Front end of a servo motor that drives a belt. Everything is measured from the mounting face, with the shaft pointing up.

The motor hangs under a case by four M6 screws on an 81.3 mm square, located by a 70 mm pilot no more than 3 mm high. The shaft's 6205 bearing (25 x 52 x 15) belongs here, with its upper side level with the mounting face; it must fix the shaft both ways along its axis. The belt pulls sideways 38 mm above the face with some 450 N at peak, plus its tension.

Below, the 98 mm wide motor housing has an 82 mm H7 bore and four M4 threads on a 65 mm square; its end lies 8 mm down. The windings start 27 mm down. Rotor and stator leave an air gap of only 0.5 mm. We build 400 motors a year.

With a 0.5 mm air gap, bearing seat and housing register must share an axis. They are turned in one chucking from sawn 6061 square bar; outline and screw holes are milled after.

The plate is 98 mm square and 8 mm thick. Its underside carries a register, 81.94 mm across and 3 mm high, for the housing's bore. The M4 heads are sunk 4.5 mm, so they stay below the mounting face.

The bearing sits in a 52 mm bore under a shoulder formed by the pilot, which is bored 45 mm. A circlip groove, 55 mm across, closes the bore below the bearing, so the shaft is held both ways. Circlip and bearing need more depth than the plate has, so a 64 mm hub runs down to 21 mm. Its wall is 6 mm, enough to back the bearing against the belt's pull, and it stops 6 mm short of the windings.

CAD program (build123d, mm):

```python
"""Motor flange."""

import math
from build123d import *

EDGE = 0.5  # lead-in on turned corners
CLEARANCE = {2.5: 2.9, 3: 3.4, 4: 4.5, 5: 5.5, 6: 6.6, 8: 9}
COUNTERBORE = {3: 6.5, 4: 8, 5: 10, 6: 11, 8: 14}
MOTOR_W, FLANGE_T, FLANGE_R, MOTOR_CIRCLE, MOTOR_PILOT_D, MOTOR_PILOT_L = 98, 8, 8, 115, 70, 3
REGISTER_D = 82
REGISTER_L = 3
REGISTER_PLAY = 0.06
TIE_SQUARE = 65
TIE_GRIP = 3.5
FRONT_BEARING = (25, 52, 15)
FLANGE_HOLE, FLANGE_HUB_D, FLANGE_HUB_L = 45, 64, 21
CIRCLIPS = {15: (1, 14.3, 1.1, 3.6, 2.2), 25: (1.2, 23.9, 1.3, 4.4, 3), 52: (2, 55, 2.15, 6.7, 4.7)}  # thickness, groove, slot, lug, back
MOTOR_SQUARE = round(MOTOR_CIRCLE / math.sqrt(2), 1)
FLANGE_PILOT = [MOTOR_PILOT_L, (MOTOR_PILOT_D, 0)]
FLANGE_HUB = [-FLANGE_T, (REGISTER_D - REGISTER_PLAY, -FLANGE_T - REGISTER_L), (FLANGE_HUB_D, -FLANGE_HUB_L)]
FLANGE_BORE = [MOTOR_PILOT_L, (FLANGE_HOLE, 0), (FRONT_BEARING[1], -FLANGE_HUB_L)]
FLANGE_GROOVE = (CIRCLIPS[52][1], -FRONT_BEARING[2] - CIRCLIPS[52][2], CIRCLIPS[52][2])


def square(side, x=0):
    return [(x + i * side / 2, j * side / 2) for i, j in ((1, 1), (-1, 1), (-1, -1), (1, -1))]


def oblong(left, right, width, radius):
    return [(right, width / 2, radius), (left, width / 2, radius), (left, -width / 2, radius), (right, -width / 2, radius)]


def outline(corners, plane=Plane.XY):
    """The face within corners (x, y, radius)."""
    with BuildSketch(mode=Mode.PRIVATE) as sketch:
        with BuildLine():
            Polyline([c[:2] for c in corners], close=True)
        make_face()
        for x, y, radius in corners:
            if radius:
                fillet(sketch.vertices().sort_by_distance((x, y, 0))[0], radius)
    face = sketch.face()
    return plane * (face if face.normal_at().Z > 0 else -face)


def contour(steps, inside=False):
    """The corners (radius, z, rounding) of a turned shape from the top down, with a lead-in on each corner that stands out."""
    out = -1 if inside else 1
    corners, top = [], steps[0]
    rows = [(*step, *(EDGE, 0)[len(step) - 2:]) for step in steps[1:]]
    for k, (d, bottom, edge, root) in enumerate(rows):
        for z, way, other in ((top, -1, k - 1), (bottom, 1, k + 1)):
            if 0 <= other < len(rows) and out * (rows[other][0] - d) > 0:
                corners.append((d / 2, z, root))
            else:
                corners += [(d / 2 - out * edge, z, 0), (d / 2, z + way * edge, 0)][::-way]
        top = bottom
    return corners


def turned(steps, inside=False):
    """Half section of a turned outside, or of the room in a bore."""
    return outline([(0, steps[0], 0), *contour(steps, inside), (0, steps[-1][1], 0)], Plane.XZ)


def standing(steps, foot):
    """Half section of a spigot or pilot; its end at foot stands on a face and has no lead-in."""
    corners = [c for c in contour(steps) if c[1] != foot]
    d = steps[1][0] if foot == steps[0] else steps[-1][0]
    corners = [(d / 2, foot, 0), *corners[1:]] if foot == steps[0] else [*corners[:-1], (d / 2, foot, 0)]
    return outline([(0, steps[0], 0), *corners, (0, steps[-1][1], 0)], Plane.XZ)


def band(inner, outer, z, height):
    """Half section of a plain ring between two diameters."""
    return outline([(inner / 2, z, 0), (outer / 2, z, 0), (outer / 2, z + height, 0), (inner / 2, z + height, 0)], Plane.XZ)


FLANGE_OUTLINE = oblong(-MOTOR_W / 2, MOTOR_W / 2, MOTOR_W, FLANGE_R)

with BuildPart() as flange:
    extrude(outline(FLANGE_OUTLINE), -FLANGE_T)
    revolve(standing(FLANGE_PILOT, 0), Axis.Z)
    revolve(standing(FLANGE_HUB, -FLANGE_T), Axis.Z)
    revolve(turned(FLANGE_BORE, inside=True), Axis.Z, mode=Mode.SUBTRACT)
    revolve(band(FLANGE_HOLE, *FLANGE_GROOVE), Axis.Z, mode=Mode.SUBTRACT)
    with Locations(*square(MOTOR_SQUARE)):
        Hole(CLEARANCE[6] / 2)
    with Locations(*square(TIE_SQUARE)):
        CounterBoreHole(CLEARANCE[4] / 2, COUNTERBORE[4] / 2, FLANGE_T - TIE_GRIP)

result = flange.part
```
